The telescopic camera mast of a greenhouse robot stands on this foot, which also holds the lift screw's bearing and collects water that runs down inside the tubes. Heights count from the flat plate underneath, which has a 21 mm hole and four countersunk 4.5 mm holes at 21 mm radius. The mast's outer tube, 58 mm with a 2.5 mm wall, starts at 6 mm; it has four 5.5 mm holes at 16 mm, a quarter turn apart and midway between the plate's four, and a 5 mm drain outlet centred at 29 mm. A 6000 bearing (10 × 26 × 8) stands on the plate, and the 14 mm lift screw rises through the middle. The lift's carrier, 42.8 mm across with a 22 mm bore, must come to rest at 32 mm, pushing with up to 600 N. Someone leaning on the raised head puts 120 N m on the foot. Sixty are made a year.

Everything here is concentric, so I turn the foot from 6061 bar and drill only its eight threads in a jig.

A 58 mm flange, 6 mm high, carries the tube's end. Above it a 52.8 mm spigot enters the tube for 20 mm, with four M5 threads for the tube's screws. Four M4 threads from below, 12 mm deep, hold the foot down. Tipping about the flange's edge, 120 N m put about 1.4 kN on the most loaded M4, or 160 MPa.

The bearing's seat is 26 mm wide and 8.1 mm deep, open downward; the plate closes it.

Above the spigot only a 34 mm boss goes on, up to 32 mm. The ring between boss and tube is a gutter 6 mm deep, whose floor at 26 mm lies just under the outlet. Water gathers there instead of reaching the bearing. The spigot has 0.1 mm of room all round in the tube, through which the gutter would leak into the robot, so it goes in with sealant.

The boss's top is also the carrier's stop. Between the chamfers, 600 N on the ring from 23 to 33 mm are 1.4 MPa.

The part in CadQuery (millimetres):

```python
"""Mast foot. What runs down inside the tubes gathers round its boss, clear of the bearing, and leaves by the outer tube's outlet.
The top of the plate underneath, from which heights count, is at z = 230 here."""

import math
import cadquery as cq

UP = (0, 0, 1)
PITCH = {3: 0.5, 4: 0.7, 5: 0.8, 6: 1.0, 8: 1.25}  # ISO 261 coarse threads
B6000 = (10, 26, 8)
TUB_TOP = 221
FLOOR_T = 3
FLOOR_Z = TUB_TOP + FLOOR_T
OUTER_D = 58
TUBE_WALL = 2.5
OUTER_Z = (236, 783)
MIDDLE_Z = (262, 809)
TUBE_SCREW_ANGLES = (0, 90, 180, 270)
FOOT_T = 6
FOOT_HOLE = 21
FOOT_Z = FLOOR_Z + FOOT_T
FOOT_TAP_R = 21
TUBE_SCREW_Z = 246
GUTTER_D = 34
GUTTER_Z = 256


def polar(r, angle):
    return r * math.cos(math.radians(angle)), r * math.sin(math.radians(angle))


def circle_of(r, count, start=90):
    return [polar(r, start + k * 360 / count) for k in range(count)]


def holes(body, d, depth, axis, *starts):
    for p in starts:
        body = body.cut(cq.Workplane(obj=cq.Solid.makeCylinder(d / 2, depth, cq.Vector(p), cq.Vector(axis))))
    return body


def tapped(body, d, depth, axis, *starts):
    """Blind threads, drilled three pitches deeper."""
    body = holes(body, d, depth, axis, *starts)
    return holes(body, d - PITCH[d], depth + 3 * PITCH[d], axis, *starts)


def chamfered(profile):
    """The (diameter, z) corners of a turned profile; a third number chamfers that corner."""
    out = []
    for k, (d, z, *size) in enumerate(profile):
        if not size:
            out.append((d, z))
            continue
        for other in (profile[k - 1], profile[(k + 1) % len(profile)]):
            dr, dz = (other[0] - d) / 2, other[1] - z
            f = size[0] / math.hypot(dr, dz)
            out.append((d + 2 * dr * f, z + dz * f))
    return out


def half_section(profile):
    return cq.Workplane("XZ").polyline([(d / 2, z) for d, z in chamfered(profile)]).close()


def radial(r, angle, z):
    """A point at radius r, and the way out from the axis there."""
    return (*polar(r, angle), z), (*polar(1, angle), 0)


FOOT_SPIGOT_D, FOOT_TAPS, FOOT_TAP_DEPTH, TUBE_THREAD = OUTER_D - 2 * TUBE_WALL - 0.2, circle_of(FOOT_TAP_R, 4, 45), 12, 9.5
MAST_FOOT = [
    (B6000[1], FOOT_Z, 0.5), (OUTER_D, FOOT_Z, 0.5), (OUTER_D, OUTER_Z[0]), (FOOT_SPIGOT_D, OUTER_Z[0]), (FOOT_SPIGOT_D, GUTTER_Z, 1), (GUTTER_D, GUTTER_Z), (GUTTER_D, MIDDLE_Z[0], 0.5),
    (FOOT_HOLE, MIDDLE_Z[0], 0.5), (FOOT_HOLE, FOOT_Z + B6000[2] + 0.1), (B6000[1], FOOT_Z + B6000[2] + 0.1),
]

foot = half_section(MAST_FOOT).revolve(360, (0, 0, 0), (0, 1, 0))
foot = tapped(foot, 4, FOOT_TAP_DEPTH, UP, *[(x, y, FOOT_Z) for x, y in FOOT_TAPS])
for angle in TUBE_SCREW_ANGLES:
    point, out = radial(FOOT_SPIGOT_D / 2, angle, TUBE_SCREW_Z)
    foot = tapped(foot, 5, TUBE_THREAD, cq.Vector(out) * -1, point)

result = foot
```
